Design the flat cross that carries motors, electronics and battery inside a 200 mm ball drone. Datum: the ball's centre, x to the nose; arms at 45°, 135°, 225° and 315°.

- Cage: grips each arm tip in a pocket 6.4 wide and 3 high, round-ended about an M2 screw at radius 90.8.
- Motors: on top at radius 55.5, four M2 screws on a 9 mm circle, at 45° to the arm; the 2 mm shaft ends 0.1 mm above the mounting face and must turn free.
- Boards: four M2 screws on 20 x 20, from below, heads 3.5 x 1.3, flush because the battery lies there.
- Battery: underneath, 31 wide, in a 13 x 1.4 strap across y.
- Battery lead: tied down near x = -26.

A fall puts 120 N on the centre, held at the four tips. Rotors run up to 36,000 rpm. Every gram counts. The shop can't cut carbon fibre. We build 10,000 a year.

Stiffness at low mass without carbon points to aluminium 7075-T6, routed from 3 mm sheet to fill the cage's pockets. All pockets and screw sinks open downward, so one set-up with the underside up does everything.

The arms are 8 mm wide, narrow to 6 mm at the tips, and swell to 15 mm pads under the motors. Grooves 2.4 mm deep leave a 0.6 mm skin.

Each tip carries 30 N in the fall. At the groove's inner end, 22 mm out, the moment is 30 x 68.8 = 2,064 N mm. With I = 13.3 mm⁴ and 1.64 mm to the lower edge, that gives 255 MPa, about half of yield. The groove widens from 3.2 to 5.2 mm as the moment falls, which keeps the stress nearly level.

The middle is hollowed too, between a 1.2 mm rim and a cross of 6 mm ribs in line with the arms. Bosses stay solid round the board screws. Slots of 15.4 x 2.4 mm at y = ±21.5 take the strap outside the battery.

The model, in CadQuery:

```python
"""Frame plate. Hollowed from below, it reaches half its yield in a fall of 1 m, and its motors bounce above the rotors' top speed."""

import math
import cadquery as cq

M2_CLEAR = 2.2
ARM_SCREW_R = 90.8
ARM_TURNS = (45, 135, 225, 315)  # front left, rear left, rear right, front right
MOTOR_R = 111 / 2
FRAME_THICK = 3
FRAME_TOP = FRAME_THICK / 2
ARM_WIDTH, ARM_TIP_WIDTH, ARM_TAPER_FROM, ARM_TIP_FROM, MOTOR_PAD_D = 8, 6, 68, 79, 15
NOSE_X, SPINE_WIDTH = 23, 16
TAIL_X = -30
WING_LENGTH, WING_SPAN = 19, 50
FRAME_ROUND, FRAME_BLEND = 3, 2.5
STRAP_SLOT_Y, STRAP_SLOT_LENGTH, STRAP_SLOT_WIDTH = 21.5, 15.4, 2.4
SHAFT_HOLE_D = 4.5
LEAD_TIE_X, LEAD_TIE_Y = -25.8, 1.6  # the hole for the tie that relieves the battery lead
FRAME_SKIN, FRAME_RIM, CROSS_WIDTH, STACK_BOSS_R, BAY_ROUND = 0.6, 1.2, 6, 5, 1.6
ARM_GROOVES = [((22, 3.2), (46, 5.2)), ((65.5, 5.6), (83.5, 3.2))]  # each end's place along the arm, and its width
STACK_HEAD_HEIGHT = 1.3
STACK_SINK_D = 4
MOTOR_HOLE_CIRCLE = 9
STACK_PITCH = 20
STACK_SPOTS = [(x * STACK_PITCH / 2, y * STACK_PITCH / 2) for x in (1, -1) for y in (1, -1)]


def polar(radius, turn):
    return radius * math.cos(math.radians(turn)), radius * math.sin(math.radians(turn))


def round_the_ball(shape, turns):
    return [shape.rotate((0, 0, 0), (0, 0, 1), turn) for turn in turns]


def underside():
    return cq.Workplane("XY", origin=(0, 0, -FRAME_TOP))


FRAME_SMALL_HOLES = STACK_SPOTS + [(LEAD_TIE_X, LEAD_TIE_Y)] + [polar(ARM_SCREW_R, turn) for turn in ARM_TURNS] + [
    cq.Vector(*polar(MOTOR_R, turn)) + cq.Vector(*polar(MOTOR_HOLE_CIRCLE / 2, turn + hole_turn))
    for turn in ARM_TURNS for hole_turn in ARM_TURNS]
FRAME_SHAFT_HOLES = [polar(MOTOR_R, turn) for turn in ARM_TURNS]


def bay_corners(width, end):
    """A pocket in the nose, the tail or a wing, along x: from between the cross's ribs, past the stack screws' bosses, out to the rim."""
    apex, neck, side = CROSS_WIDTH / math.sqrt(2), STACK_PITCH / 2 - STACK_BOSS_R, width / 2 - FRAME_RIM
    past = neck + STACK_BOSS_R * math.sqrt(2)
    half = [(apex + neck, neck), (past, neck), (past + side - neck, side), (end - FRAME_RIM, side)]
    return [(apex, 0), *[(x, -y) for x, y in half], *half[::-1]]


BAYS = [(bay_corners(SPINE_WIDTH, NOSE_X), (0,)), (bay_corners(SPINE_WIDTH, -LEAD_TIE_X - M2_CLEAR / 2), (180,)),
        (bay_corners(WING_LENGTH, STRAP_SLOT_Y - STRAP_SLOT_WIDTH / 2), (90, 270))]


def bay(corners):
    return underside().polyline(corners).close().extrude(FRAME_THICK - FRAME_SKIN).edges("|Z").fillet(BAY_ROUND)


def groove(ends):
    """A tapering slot along an arm. Between hub and motor it widens as the bending moment falls; beyond the motor it narrows with the arm."""
    (x0, d0), (x1, d1) = ends
    flank = 90 + math.degrees(math.asin((d1 - d0) / 2 / (x1 - x0)))
    (dx0, y0), (dx1, y1) = polar(d0 / 2, flank), polar(d1 / 2, flank)
    return (
        underside()
        .moveTo(x0 + dx0, -y0)
        .lineTo(x1 + dx1, -y1)
        .threePointArc((x1 + d1 / 2, 0), (x1 + dx1, y1))
        .lineTo(x0 + dx0, y0)
        .threePointArc((x0 - d0 / 2, 0), (x0 + dx0, -y0))
        .close()
        .extrude(FRAME_THICK - FRAME_SKIN)
    )


pockets = [one for corners, turns in BAYS for one in round_the_ball(bay(corners), turns)]
pockets += [one for ends in ARM_GROOVES for one in round_the_ball(groove(ends), ARM_TURNS)]

arm = (
    underside()
    .moveTo(0, -ARM_WIDTH / 2)
    .lineTo(ARM_TAPER_FROM, -ARM_WIDTH / 2)
    .lineTo(ARM_TIP_FROM, -ARM_TIP_WIDTH / 2)
    .lineTo(ARM_SCREW_R, -ARM_TIP_WIDTH / 2)
    .threePointArc((ARM_SCREW_R + ARM_TIP_WIDTH / 2, 0), (ARM_SCREW_R, ARM_TIP_WIDTH / 2))
    .lineTo(ARM_TIP_FROM, ARM_TIP_WIDTH / 2)
    .lineTo(ARM_TAPER_FROM, ARM_WIDTH / 2)
    .lineTo(0, ARM_WIDTH / 2)
    .close()
    .extrude(FRAME_THICK)
    .union(underside().center(MOTOR_R, 0).circle(MOTOR_PAD_D / 2).extrude(FRAME_THICK))
    .edges("|Z")
    .filter(lambda e: abs(e.Center().x - MOTOR_R) < MOTOR_PAD_D / 2)
    .fillet(2 * FRAME_ROUND)
)

spine = (
    cq.Workplane("XY")
    .box(NOSE_X - TAIL_X, SPINE_WIDTH, FRAME_THICK)
    .edges("|Z")
    .fillet(FRAME_ROUND)
    .translate(((NOSE_X + TAIL_X) / 2, 0, 0))
)
wings = cq.Workplane("XY").box(WING_LENGTH, WING_SPAN, FRAME_THICK).edges("|Z").fillet(FRAME_ROUND)

plate = spine.union(wings)
for one in round_the_ball(arm, ARM_TURNS):
    plate = plate.union(one)
plate = (
    plate.edges("|Z")
    .filter(lambda e: math.hypot(e.Center().x, e.Center().y) < STACK_PITCH)
    .fillet(FRAME_BLEND)
)

plate = plate.cut(
    underside()
    .pushPoints([(0, STRAP_SLOT_Y), (0, -STRAP_SLOT_Y)])
    .slot2D(STRAP_SLOT_LENGTH, STRAP_SLOT_WIDTH)
    .extrude(FRAME_THICK)
)
for pocket in pockets:
    plate = plate.cut(pocket)
plate = plate.cut(underside().pushPoints(STACK_SPOTS).circle(STACK_SINK_D / 2).extrude(STACK_HEAD_HEIGHT))

result = (
    plate.faces(">Z")
    .workplane(origin=(0, 0, 0))
    .pushPoints(FRAME_SMALL_HOLES)
    .hole(M2_CLEAR)
    .faces(">Z")
    .workplane(origin=(0, 0, 0))
    .pushPoints(FRAME_SHAFT_HOLES)
    .hole(SHAFT_HOLE_D)
)
```
